A 200 W servo drives the bending joint of a spray robot's wrist by belt. You have the pulley on the motor.

Take the motor's mounting face as zero. The shaft is Ø14 and ends at 30 mm; its shoulder ends at 5 mm, level with the outer face of the motor's mounting plate. A 5 × 5 mm key lies in it from 8 to 28 mm, standing 2 mm out of the shaft. The belt is HTD 5M, 9 mm wide, and its middle runs at 26.25 mm. The driven pulley, 150 mm away, has 24 teeth and keeps the belt in on both sides. The ratio is 1:1.

A cover leaves R23.5 round the shaft, and ends at 36.5 mm. The motor gives 0.64 N m at 3,000 rpm and reverses constantly. 200 a year.

A 1:1 ratio means 24 teeth here too. The belt line lies near the shaft's end, so the pulley has a plain hub towards the motor and the toothed rim beyond it.

The hub is Ø28 × 10 mm, then comes a 3.5 mm lip and an 11.5 mm belt face: 25 mm in all. With the belt's middle at 26.25 mm it runs from 7 to 32 mm, 2 mm clear of plate and shoulder and 4.5 mm short of the cover. One lip, Ø43, is enough, since the other pulley guards both sides; it clears the cover's R23.5 by 2 mm.

The key takes the reversing torque. Its keyway leaves 0.3 mm over the key's back. An M4 set screw through the hub bears on the key, takes up the play and holds the pulley along the shaft.

Aluminium 6061-T6 keeps its inertia low. It is turned, broached for the key and grooved on the mill.

The grooves are 3 mm wide, and both edges of every groove are rounded to R0.4, along the whole belt face. Plain slots would have sharp edges, which would bite about 0.2 mm into the rounded roots of the belt's teeth and wear them through. The driven pulley's grooves need the same R0.4, which is asked of its designer.

The model, in build123d:

```python
"""J5 motor pulley. z = 0 is the hub's end, 7 mm out from the motor's mounting face; +z points away from the motor."""

import math
from dataclasses import dataclass
from build123d import *

LEAD = 0.6  # lead-in chamfer
KEY_SUNK, KEY_PLAY = 0.6, 0.3  # share of a key's height that lies in the shaft; room over its back
NOTCH_W = 4
METRIC = {3: (0.5, 5.5, 2.5, 3.4), 4: (0.7, 7, 3, 4.5), 5: (0.8, 8.5, 4, 5.5), 6: (1, 10, 5, 6.6),
          8: (1.25, 13, 6, 9), 10: (1.5, 16, 8, 11), 12: (1.75, 18, 10, 13.5)}
BELT_PITCH = 5
BELT_LAND = 0.57
PULLEY_FACE = 11.5
PULLEY_LIP = 3
PULLEY_LIP_T = 3.5
PULLEY_HUB_D = 28
PULLEY_HUB_L = 10
GROOVE_W = 3
GROOVE_DEPTH = 2.2
GROOVE_EDGE = 0.4  # rounds a groove's edges, to suit the roots of the belt's teeth
J5_TEETH = 24


@dataclass(frozen=True)
class Servo:
    """A bought AC servo. Its flange lies on z = 0, the shaft points to +z and the sockets to +x."""
    name: str
    frame: float
    corner: float  # diameter over the corners
    flange_t: float
    pilot: tuple  # diameter, height
    pcd: float
    m: int
    lengths: tuple  # stator with flange, brake, encoder
    encoder_r: float
    shaft: tuple  # diameter, length
    key: tuple  # width, height, length, start
    grams: int
    plug: str  # size of the power plug
    outlets: tuple  # the way that the power and the encoder plug point, in degrees from the rear
    encoder_turn: float = 0


ENCODER = "17-bit absolute, its turn counter on an Ex i back-up input"
WITH = f"with 24 V brake, thermal protector and encoder, {ENCODER}"
J4_SERVO = Servo(f"AC servo motor 60 frame, 220 V, 400 W, 1.3 N m, 3000 rpm, {WITH}", 60, 81, 7, (50, 3), 70, 5,
                 (62, 28, 20), 27, (14, 30), (5, 5, 20, 8), 1600, "small", (-90, -90))
J5_SERVO = Servo(f"AC servo motor 60 frame, 220 V, 200 W, 0.64 N m, 3000 rpm, {WITH}", 60, 81, 7, (50, 3), 70, 5,
                 (50, 28, 20), 27, (14, 30), (5, 5, 20, 8), 1200, "small", (90, 180))
X, Y, Z = Vector(1, 0, 0), Vector(0, 1, 0), Vector(0, 0, 1)
CENTRE = [(0, 0)]


def facing(way, x=0, y=0, z=0):
    """A frame at x, y, z whose z axis points that way."""
    return Location(Plane((x, y, z), Y if way.X else X, way))


def lift(z):
    return Pos(0, 0, z)


def xyz(vector):
    return [round(v, 4) + 0 for v in vector]


MOTOR_PULLEY_L = PULLEY_HUB_L + PULLEY_LIP_T + PULLEY_FACE


@dataclass(frozen=True)
class Holes:
    """Like holes at spots of a frame, going down its z axis. kind: drill, tap, ream, spot (a flat seat for a screw's head) or seat (a milled bore)."""
    kind: str
    at: Location
    spots: list
    d: float
    depth: float
    through: bool = False
    above: float = 0  # metal that is cleared over the face
    fine: float = 0  # pitch of a fine thread
    pilot: float = 0  # depth of a tap drill that goes on as a passage

    @property
    def pitch(self):
        return self.fine or METRIC[self.d][0]

    @property
    def pilot_depth(self):
        """Of a blind thread's tap drill."""
        return self.pilot or self.depth + 3 * self.pitch

    def places(self, height=0):
        return [self.at * Pos(x, y, height) for x, y in self.spots]

    def clearance(self, thickness):
        """The holes that these screws pass in a piece that lies on z = 0."""
        return Holes("drill", lift(thickness), self.spots, METRIC[self.d][3], thickness, True)

    def seats(self, z, d, above):
        """The seats of these screws' heads at z, in a piece that lies on z = 0."""
        return Holes("spot", lift(z + above), self.spots, d, above)

    def threads(self):
        return [{"male": False, "d": self.d, "pitch": self.pitch, "from": xyz(p.position), "to": xyz((p * lift(-self.depth)).position)} for p in self.places()]


def turned(profile):
    """A solid of revolution about z from (r, z) corners. A third number breaks that corner."""
    with BuildPart() as body:
        with BuildSketch(Plane.XZ):
            Polygon(*broken(profile), align=None)
        revolve(axis=Axis.Z)
    return body.part


def broken(profile):
    corners = []
    for k, (r, z, *edge) in enumerate(profile):
        for other in (profile[k - 1], profile[(k + 1) % len(profile)]) if edge else ():
            share = edge[0] / math.dist((r, z), other[:2])
            corners.append((r + (other[0] - r) * share, z + (other[1] - z) * share))
        corners += [] if edge else [(r, z)]
    return corners


def hole_profile(h):
    r, top, bottom = h.d / 2, h.above + 0.5, -h.depth - (0.5 if h.through else 0)
    if h.kind == "seat":
        return [(0, top), (r + LEAD, top), (r + LEAD, 0), (r, -LEAD), (r, bottom), (0, bottom)]
    if h.kind == "tap" and not h.through:
        core = r - h.pitch / 2
        return [(0, top), (r, top), (r, bottom), (core, bottom), (core, -h.pilot_depth), (0, -h.pilot_depth)]
    if h.kind == "ream" and not h.through:
        return [(0, top), (r, top), (r, bottom), (r - 0.1, bottom), (r - 0.1, bottom - 1), (0, bottom - 1)]
    return [(0, top), (r, top), (r, bottom), (0, bottom)]


def cut_holes(*sets):
    for h in sets:
        cutter = turned(hole_profile(h))
        with Locations(*h.places()):
            add(cutter, mode=Mode.SUBTRACT)


def cut_notches(*notches):
    for n in notches:
        length = n.rim - n.r + NOTCH_W
        add(prism(n.at * Pos(n.r + length / 2, 0, -n.depth), slot(length, NOTCH_W), n.depth + 1), mode=Mode.SUBTRACT)


def prism(at, outline, height, taper=0):
    """An outline drawn on a frame and raised along its z axis."""
    with BuildPart() as body:
        extrude(outline, height, dir=Z, taper=taper)
    return body.part.moved(at)


def oblong(x0, x1, y0, y1, corner=0):
    with BuildSketch() as outline:
        with Locations(((x0 + x1) / 2, (y0 + y1) / 2)):
            Rectangle(x1 - x0, y1 - y0)
        if corner:
            fillet(outline.vertices(), corner)
    return outline.sketch


def slot(length, width):
    with BuildSketch() as outline:
        SlotOverall(length, width)
    return outline.sketch


def drilled(profile, holes=(), cuts=(), notches=()):
    with BuildPart() as piece:
        add(turned(profile))
        for cut in cuts:
            add(cut, mode=Mode.SUBTRACT)
        cut_holes(*holes)
        cut_notches(*notches)
    return piece.part


def keyway_top(servo):
    return servo.shaft[0] / 2 + (1 - KEY_SUNK) * servo.key[1] + KEY_PLAY


def keyway(servo, z0, z1):
    return prism(lift(z0), oblong(0, keyway_top(servo), -servo.key[0] / 2, servo.key[0] / 2), z1 - z0)


def pitch_r(teeth):
    return teeth * BELT_PITCH / (2 * math.pi)


def pulley_r(teeth):
    return round(pitch_r(teeth) - BELT_LAND, 2)


def pulley_rim(teeth, z):
    r = pulley_r(teeth)
    return [(r + PULLEY_LIP, z, 0.3), (r + PULLEY_LIP, z + PULLEY_LIP_T, 0.3), (r, z + PULLEY_LIP_T), (r, z + PULLEY_LIP_T + PULLEY_FACE, 0.4)]


def groove_r(teeth):
    """To the centre of a groove's round bottom."""
    return pulley_r(teeth) - GROOVE_DEPTH + GROOVE_W / 2


def groove_outline(teeth):
    """A slot with a round bottom and rounded edges, which run out on the rim 0.1 past their rounding."""
    r, half, out = groove_r(teeth), GROOVE_W / 2, groove_r(teeth) + 2 * GROOVE_W
    end = half + GROOVE_EDGE
    top = math.sqrt(pulley_r(teeth) ** 2 - (end + 0.1) ** 2)
    with BuildSketch() as outline:
        with BuildLine():
            ThreePointArc((r, half), (r - half, 0), (r, -half))
            for side in (1, -1):
                Line((r, side * half), (top - GROOVE_EDGE, side * half))
                TangentArc((top - GROOVE_EDGE, side * half), (top, side * end), tangent=X)
            Polyline((top, end), (top, end + 0.4), (out, end + 0.4), (out, -end - 0.4), (top, -end - 0.4), (top, -end))
        make_face()
    return outline.sketch


def belt_grooves(teeth, top):
    groove = prism(lift(top - PULLEY_FACE), groove_outline(teeth), PULLEY_FACE + 1)
    return Compound([Rot(0, 0, (k + 0.5) * 360 / teeth) * groove for k in range(teeth)])


SET_SCREW_TAP = Holes("tap", facing(X, PULLEY_HUB_D / 2, 0, PULLEY_HUB_L / 2), CENTRE, 4, PULLEY_HUB_D / 2 - keyway_top(J4_SERVO), True)


def motor_pulley_profile(servo, teeth):
    bore = servo.shaft[0] / 2
    return [(bore, 0, LEAD), (PULLEY_HUB_D / 2, 0, LEAD), (PULLEY_HUB_D / 2, PULLEY_HUB_L), *pulley_rim(teeth, PULLEY_HUB_L), (bore, MOTOR_PULLEY_L, LEAD)]


servo = J5_SERVO
teeth = J5_TEETH

result = drilled(motor_pulley_profile(servo, teeth), [SET_SCREW_TAP], [keyway(servo, 0, MOTOR_PULLEY_L), belt_grooves(teeth, MOTOR_PULLEY_L)])
```
